On each side of a small rover, the motor drives a plastic wheel of 100 teeth (module 0.5, 4 mm wide, bore 9.5 mm). This wheel must turn as one with a 12-tooth gear, which drives two idlers at once. The idlers have 54 teeth, module 1, profile shift -0.3 and a width of 5 mm, and their teeth lie at the thrust pad's end, with 0.6 mm of end play; their axes lie 33 mm away, so their rims overlap the big wheel's disc. Design the 12-tooth gear. It turns on a fixed stainless pin of 5.95 mm, with 11 mm free between a plate and a thrust pad, in lithium grease, at about 900 rpm and up to 0.11 N m. Two are needed a year.

Twelve teeth of module 1 would be undercut below a profile shift of about 0.3, so I take +0.3; with the idlers' -0.3 the axes stay 33 mm apart. The root circle is then 10.1 mm and the bore 6 mm, which leaves a wall of 2 mm under the teeth and 1.8 mm in the hub that takes the wheel. Brass keeps that thin wall true under the press fit and runs well on stainless.

The load is 0.11 / 0.006 = 18 N at the teeth, roughly 12 MPa over the idlers' 5 mm.

The teeth are 6 mm wide, 1 mm more than the idlers', so the big wheel clears the rims that it overlaps. Behind them stands a knurled hub of 9.58 mm, 0.08 tight in the wheel. It lies under the root circle, so the hob runs out freely. At 10.4 mm overall the gear has 0.6 mm of end play. It is turned from bar, knurled and hobbed, and the bore is countersunk at the hub's end.

The part in build123d (millimetres):

```python
"""Cluster pinion."""

import math
from build123d import *

TUB_W = 80
TUB_WALL = 3
TUB_IN = TUB_W / 2 - TUB_WALL
MODULE = 1
PINION_TEETH = 12
SHIFT = 0.3
BACKLASH = 0.08  # in modules, on each gear
PLATE_X, PLATE_T = 22, 3
PLATE_FACE = PLATE_X + PLATE_T
GEAR_W = 5
GEAR_PLAY = 0.3
THRUST_X = TUB_IN - 1
GEAR_FACE = THRUST_X - GEAR_PLAY
SHAFT_D = 6


def polar(radius, angle, start=(0, 0)):
    return start[0] + radius * math.cos(math.radians(angle)), start[1] + radius * math.sin(math.radians(angle))


def gear_section(module, teeth, shift=0.0, backlash=BACKLASH, addendum=1.0, dedendum=1.25):
    """Involute teeth of 20 degrees, the first one on +x."""
    pressure = math.radians(20)
    base = module * teeth / 2 * math.cos(pressure)
    tip, root = module * (teeth / 2 + shift + addendum), module * (teeth / 2 + shift - dedendum)
    involute = lambda angle: math.tan(angle) - angle
    half = lambda r: math.degrees((math.pi / 2 + 2 * shift * math.tan(pressure) - backlash) / teeth + involute(pressure) - involute(math.acos(min(base / r, 1))))
    flank = [max(base, root), (max(base, root) + tip) / 2, tip]
    edges = []
    for k in range(teeth):
        middle = 360 * k / teeth
        for way in (-1, 1):
            edges.append(Edge.make_three_point_arc(*[polar(r, middle + way * half(r)) for r in flank]))
            if root < base:
                edges.append(Edge.make_line(polar(root, middle + way * half(base)), polar(base, middle + way * half(base))))
        edges.append(Edge.make_three_point_arc(*[polar(tip, middle + way * half(tip)) for way in (-1, 0, 1)]))
        edges.append(Edge.make_three_point_arc(*[polar(root, middle + a) for a in (half(root), 180 / teeth, 360 / teeth - half(root))]))
    with BuildSketch() as section:
        make_face(edges)
    face = section.face()
    return face if face.normal_at().Z > 0 else -face


def half_section(*outline):
    """The half section (radius, z) of a turned piece."""
    with BuildSketch(Plane.XZ) as section:
        Polygon(*outline, align=None)
    return section.sketch


IDLER_L = GEAR_FACE - PLATE_FACE - GEAR_PLAY
PINION_HUB = 9.5
PINION_TIGHT = 0.08
PINION_W = GEAR_W + 1
teeth = PINION_TEETH
shift = SHIFT
width = PINION_W
hub = PINION_HUB + PINION_TIGHT
length = IDLER_L

with BuildPart() as gear:
    extrude(gear_section(MODULE, teeth, shift), amount=width)
    revolve(half_section((0, width), (hub / 2, width), (hub / 2, length - 0.4), (hub / 2 - 0.4, length), (0, length)), Axis.Z)
    with Locations((0, 0, length)):
        CounterSinkHole(SHAFT_D / 2, SHAFT_D / 2 + 0.3, counter_sink_angle=90)

result = gear.part
```
